This is the body that holds the rear right wheel drive on a rover's rocker leg. We build one a year.

Datum: the gearbox face on the wheel axis; x rearward, y down, z outboard.
- Leg: 30 mm square tube ending at x -26, y -74, z 13. From there it rises forward at 26 degrees and leans inboard by 10.5. Two 9 mm cross holes lie 14 and 38 mm from its end.
- Bearing carrier: 62 mm spigot from z 0 to 32, then a 92 mm flange with four M5 threads on an 80 mm circle. It enters from outboard.
- Motor: 60 mm across, entering from inboard, with one lead at the top. A separate cover, 85 mm square, closes it from z -38 inward.
- Levelling link: an M6 bolt along z at x 80, y -67. Its joint and spacers fill 34 mm centred at z -5; 260 N.
- A 7 mm passage for a hex key, at z 11, 13 degrees rearward of straight down, in line with the carrier's own.

The wheel, at z 106 and 152.5 mm in radius, brings 300 N upward, 150 N sideways and 24 N·m. Keep dust out.

The leg arrives at a compound angle, and a link fork stands beside it. Printed in PA12 powder, all of that is one piece with no tooling, which suits a single copy.

The body is 86 mm square with 3.5 mm walls round the motor. From z 4 to 32 it is solid, with a 62.5 mm bore for the carrier. Nylon creeps under bolts, so the four carrier holes are 8.3 mm, for metal sleeves that take the preload.

The leg enters a socket 40 mm square outside and 52 deep, with 0.2 mm all round for epoxy. Two bolts cross it, again in sleeves; their nuts lie open on its inboard face, where a spanner holds them. Wheel loads bring about 300 x 0.093 + 150 x 0.227 = 62 N·m about the fore-and-aft line. The leg lies 28 degrees off that line, so 55 N·m twist it and 29 bend it; the drive's 24 and 300 x 0.026 = 8 bend it too. On the four bonded faces, each 30 x 52 mm, the twist makes 1.8 MPa at their edges and the bending up to 2.3, together about 4 MPa.

The fork has 12 mm cheeks, so the link's bolt works in double shear. Three columns inside take inserts for the cover. The lead leaves through a notch in the seam, so it can be laid in with its plug on.

The model, in CadQuery:

```python
"""Housing rear right."""

import math
import cadquery as cq

CLEAR = {3: 3.4, 4: 4.5, 5: 5.5, 6: 6.6, 8: 9, 10: 11}
PRINT_PLAY, LEAD_IN = 0.5, 0.8
GLUE_LINE = 0.2  # structural epoxy, on abraded and degreased faces
AXLE_X, AXLE_Z = 425, -257
LEG = 30
LEG_LENGTH = 395
LEG_ROOT = (50, 223, -13)
LEG_DROP = 26
LEG_SPLAY = 10.5
LEG_BOLTS, SOCKET, SOCKET_DEPTH, SOCKET_BORE = (14, 38), 40, 52, LEG + 2 * GLUE_LINE  # each end is bonded and bolted
LEG_HOLE = 9
LEG_SLEEVE_HEAD = (12, 1.5)
DRIVE_Y = 282
HOUSING, HOUSING_R, HOUSING_Z, HOUSING_WALL, HOUSING_RING = 86, 16, (-38, 32), 3.5, 4  # it is solid outboard of the ring's face
NECK = [(-44, -19), (8, 14), (54, -12), (56, -55), (22, -80)]  # from the leg's socket into the ring: along and above the leg's foot
HOUSING_SLEEVE = 8
COVER_SCREW_R = 36.5
CARRIER_D = 62
HOUSING_PCD = 80
SET_SCREW_Z = 11
MOTOR_LEAD_Z, MOTOR_GROMMET = HOUSING_Z[0], 11  # the lead lies in the seam between housing and cover
KEY_HOLE, KEY_HOLE_ANGLE, KEY_HOLE_FACE = 7, 77, 42.5
BALL_HALF = 9
LINK_SPACER = 8
LINK_FOOT, FORK_R, FORK_CHEEK = (505, 277, -190), 12, 12  # in a fork on the rear drive housing
FORK_GAP = 2 * (BALL_HALF + LINK_SPACER)


def polar(r, angle):
    return r * math.cos(math.radians(angle)), r * math.sin(math.radians(angle))


def circle_of(pcd, count=4, start=45):
    return [polar(pcd / 2, start + 360 * k / count) for k in range(count)]


def shifted(points, by):
    return [(by[0] + x, by[1] + y) for x, y in points]


def leg_frame():
    """In the housing, whose z points outboard along the axle and y down: x down the leg from its upper end."""
    (run, out), (flat, fall) = polar(1, LEG_SPLAY), polar(1, LEG_DROP)
    root = (LEG_ROOT[0] - AXLE_X, AXLE_Z - LEG_ROOT[2], LEG_ROOT[1] - DRIVE_Y)
    return cq.Location(cq.Plane(origin=root, xDir=(flat * run, fall * run, out), normal=(fall, -flat, 0)))


def on_leg(body):
    """Places a body drawn in the leg's frame."""
    return cq.Workplane(obj=body.val().moved(leg_frame()))


FOOT_BOLTS = [LEG_LENGTH - x for x in LEG_BOLTS]


def leg_socket(start, end, bolts):
    """The room for a leg, its two sleeved bolts and their nuts."""
    spots = [(x, 0) for x in bolts]
    heads = cq.Workplane("XZ", origin=(0, SOCKET / 2, 0)).pushPoints(spots)
    nuts = cq.Workplane("XZ", origin=(0, -SOCKET / 2, 0)).pushPoints(spots)
    return (
        cq.Workplane("XY", origin=(start, 0, 0))
        .box(end - start, SOCKET_BORE, SOCKET_BORE, centered=(False, True, True))
        .union(heads.circle((LEG_HOLE + PRINT_PLAY) / 2).extrude(SOCKET))
        .union(heads.circle((LEG_SLEEVE_HEAD[0] + 1) / 2).extrude(-20))
        .union(nuts.polygon(6, 12.1).extrude(25))
    )


COVER_SCREWS = [polar(COVER_SCREW_R, 90 * k) for k in range(3)]
KEY_HOLE_FRAME = cq.Plane(
    origin=(*polar(KEY_HOLE_FACE, KEY_HOLE_ANGLE), SET_SCREW_Z),
    xDir=(0, 0, 1),
    normal=(*polar(1, KEY_HOLE_ANGLE), 0),
)


def housing_inside(start, depth):
    """The room round the gear motor, between the three columns of the cover's screws."""
    side = HOUSING - 2 * HOUSING_WALL
    columns = (
        cq.Workplane("XY", origin=(0, 0, start))
        .polarArray(COVER_SCREW_R + 3, 0, 180, len(COVER_SCREWS))
        .slot2D(17, 11)
        .extrude(depth)
    )
    return (
        cq.Workplane("XY", origin=(0, 0, start))
        .rect(side, side)
        .extrude(depth)
        .edges("|Z")
        .fillet(HOUSING_R - HOUSING_WALL)
        .cut(columns)
    )


low, high = HOUSING_Z
mouth = LEG_LENGTH - SOCKET_DEPTH

neck = on_leg(
    cq.Workplane("XZ").polyline(shifted(NECK, (LEG_LENGTH, 0))).close().extrude(SOCKET / 2, both=True)
).cut(cq.Workplane("XY", origin=(0, 0, high)).rect(600, 600).extrude(200))

socket = on_leg(
    cq.Workplane("XY", origin=(mouth, 0, 0))
    .box(LEG_LENGTH + 8 - mouth, SOCKET, SOCKET, centered=(False, True, True))
)

x, y, z = LINK_FOOT[0] - AXLE_X, AXLE_Z - LINK_FOOT[2], LINK_FOOT[1] - DRIVE_Y
fork = (
    cq.Workplane("XY", origin=(0, 0, z))
    .placeSketch(cq.Sketch().arc((x, y), FORK_R, 0, 360).segment((14, -40), (40, -5)).hull())
    .extrude(FORK_GAP / 2 + FORK_CHEEK, both=True)
)

part = (
    cq.Workplane("XY", origin=(0, 0, low))
    .rect(HOUSING, HOUSING)
    .extrude(high - low)
    .edges("|Z")
    .fillet(HOUSING_R)
    .union(neck)
    .union(socket)
    .union(fork)
)

# the fork's gap and bolt
part = part.cut(
    cq.Workplane("XY", origin=(x, y, z - FORK_GAP / 2)).circle(2 * FORK_R).extrude(FORK_GAP)
).cut(
    cq.Workplane("XY", origin=(x, y, low)).circle(CLEAR[6] / 2).extrude(high - low)
)

# the leg's socket and its lead-in
part = part.cut(on_leg(leg_socket(mouth - 1, LEG_LENGTH, FOOT_BOLTS))).cut(
    on_leg(
        cq.Workplane("YZ", origin=(mouth, 0, 0))
        .rect(SOCKET_BORE + 2 * LEAD_IN, SOCKET_BORE + 2 * LEAD_IN)
        .workplane(offset=LEAD_IN)
        .rect(SOCKET_BORE, SOCKET_BORE)
        .loft()
    )
)

# the gear motor's room and the carrier's bore
bore = (CARRIER_D + PRINT_PLAY) / 2
part = (
    part.cut(housing_inside(low, HOUSING_RING - low))
    .cut(cq.Workplane("XY", origin=(0, 0, HOUSING_RING)).circle(bore).extrude(high))
    .cut(
        cq.Workplane(
            obj=cq.Solid.makeCone(bore + LEAD_IN, bore, LEAD_IN, cq.Vector(0, 0, high), cq.Vector(0, 0, -1))
        )
    )
)

# sleeves, cover screws, motor lead and key hole
part = (
    part.cut(
        cq.Workplane("XY", origin=(0, 0, HOUSING_RING))
        .pushPoints(circle_of(HOUSING_PCD))
        .circle((HOUSING_SLEEVE + 0.3) / 2)
        .extrude(high)
    )
    .cut(cq.Workplane("XY", origin=(0, 0, low)).pushPoints(COVER_SCREWS).circle(5 / 2).extrude(9))
    .cut(
        cq.Workplane("XZ", origin=(0, -HOUSING / 2, MOTOR_LEAD_Z))
        .circle(MOTOR_GROMMET / 2)
        .extrude(-5)
    )
    .cut(cq.Workplane(KEY_HOLE_FRAME).circle(KEY_HOLE / 2).extrude(-15))
    .cut(cq.Workplane(KEY_HOLE_FRAME).circle((KEY_HOLE + 4) / 2).extrude(5))
)

result = part
```
